This arm carries the left drive wheel, seen from in front, of a small driverless vehicle and lets it follow the floor, 3 degrees up and 5 down. Datum: the wheel axis and the arm's inboard face.

- Pivot: 150 mm ahead, level with the axis, between lugs 38 mm apart; two bushes, 18 mm outside, with 1 mm flanges.
- Wheel axle: two bearings 47 x 14 mm, side by side. The wheel starts 37 mm outboard.
- Reducer: on the inboard face, with a 47 mm spigot 4 mm long and four M5 threads on a 70 mm circle.
- Two springs, 27 mm outside, 92 and 124 mm behind the axis, seated 7 mm below it.
- An upright M8 screw, 70 mm ahead, limits droop and can lift the wheel.
- Chassis underside: 47 mm above the axis.
- Worst load: 1,250 N up at the wheel, with the tail stopped 133 mm behind the axis. Wheel torque peaks at 68 N m.
- 80 a year.

Bearings, reducer and pivot must stay in line, so the arm is one piece, milled from 35 mm thick 6061-T6. The lugs' 38 mm less two bush flanges leaves 0.5 mm of play at each side.

One 47 mm bore, 32 mm deep, takes the reducer's spigot and then both bearings, so they share an axis without dowels. A 41 mm passage behind it leaves a shoulder for the outer bearing. The reducer's screws enter from the wheel's side, with heads sunk 6 mm because the wheel runs 2 mm away.

The tail is 14 mm thick, with spring pockets 4 mm deep that keep the springs from walking. With the tail stopped and the wheel braked at its peak torque, it takes (1,250 x 150 + 68,000) / 283 = 900 N. At the pocket's edge, counting only the 10 mm left under it, that gives 900 x 56 / (35 x 10² / 6) = 86 MPa, under a third of the yield. The M8 thread runs through the full 36 mm height ahead of the hub.

The model, in FreeCAD:

```python
"""Left swing arm."""

import math
import FreeCAD as App
import Part
from FreeCAD import Vector

PASS = {3: 3.4, 4: 4.5, 5: 5.5, 6: 6.6, 8: 9.0}
WHEEL_D = 150
AXLE_Z = WHEEL_D / 2
ARM_IN, ARM_T, ARM_BOSS, ARM_EYE = 153, 35, 70, 36
PIVOT_Y = -150
BUSH_D = 18
TAIL_LOW, TAIL_HIGH, TAIL_END, SPRING_SEAT = 58, 72, 142, 68
SPRING_YS = (92, 124)
SPRING_OD = 27
JACK_Y = -70
HUB_BEARING = (20, 47, 14)  # 6204
BEARING_IN = ARM_IN + 4
COLLAR_X = BEARING_IN + 2 * HUB_BEARING[2]
SERVO_PCD = 70
SERVO_HOLES = SERVO_PCD / math.sqrt(2)
HUB_PASSAGE = 41
REDUCER_SINK = (10, 6)
SPRING_POCKET = SPRING_OD + 2


def corners(width):
    """The four holes of a square pattern."""
    return [(sx * width / 2, sy * width / 2) for sx in (-1, 1) for sy in (-1, 1)]


def hole(x, y, z, diameter, depth):
    """An upright plain hole, reaching depth to both sides of its seat."""
    return Part.makeCylinder(diameter / 2, 2 * depth, Vector(x, y, z - depth))


def barrel(diameter, low, high, y=0, z=0):
    """A cylinder along x, from low to high."""
    return Part.makeCylinder(diameter / 2, high - low, Vector(low, y, z), Vector(1, 0, 0))


def cross_edges(shape, *ys):
    """The edges across the arm's thickness at the given y positions."""
    return [
        e for e in shape.Edges
        if abs(e.BoundBox.XLength - ARM_T) < 0.01
        and any(abs(e.CenterOfMass.y - y) < 0.01 for y in ys)
    ]


def make_right_swing_arm():
    """Swing arm, about the wheel's axis, with its inner face on x = 0."""
    low, high = TAIL_LOW - AXLE_Z, TAIL_HIGH - AXLE_Z
    boss, eye = ARM_BOSS / 2, ARM_EYE / 2
    upper = [(boss + 25, high), (boss, boss), (-boss, boss), (-boss - 25, eye), (PIVOT_Y - eye, eye)]
    lower = [(PIVOT_Y - eye, -eye), (-boss - 25, -eye), (-boss, -boss), (boss, -boss), (boss + 25, low)]
    side = [(TAIL_END, low), (TAIL_END, high), *upper, *lower]
    points = [Vector(0, y, z) for y, z in side]
    arm = Part.Face(Part.makePolygon(points + points[:1])).extrude(Vector(ARM_T, 0, 0))
    arm = arm.makeFillet(eye - 1, cross_edges(arm, PIVOT_Y - eye))
    arm = arm.makeFillet(8, cross_edges(arm, -boss, boss))
    arm = arm.makeFillet(12, cross_edges(arm, -boss - 25, boss + 25))

    cuts = [
        barrel(HUB_BEARING[1], 0, COLLAR_X - ARM_IN),
        barrel(HUB_PASSAGE, 0, ARM_T),
        barrel(BUSH_D, 0, ARM_T, PIVOT_Y),
    ]
    for y, z in corners(SERVO_HOLES):
        cuts.append(barrel(PASS[5], 0, ARM_T, y, z))
        cuts.append(barrel(REDUCER_SINK[0], ARM_T - REDUCER_SINK[1], ARM_T, y, z))
    for y in SPRING_YS:
        cuts.append(hole(ARM_T / 2, y, high, SPRING_POCKET, TAIL_HIGH - SPRING_SEAT))
    cuts.append(hole(ARM_T / 2, JACK_Y, 0, 8, eye))
    for tool in cuts:
        arm = arm.cut(tool)
    return arm


result = make_right_swing_arm().mirror(Vector(0, 0, 0), Vector(1, 0, 0))
Part.show(result)
```
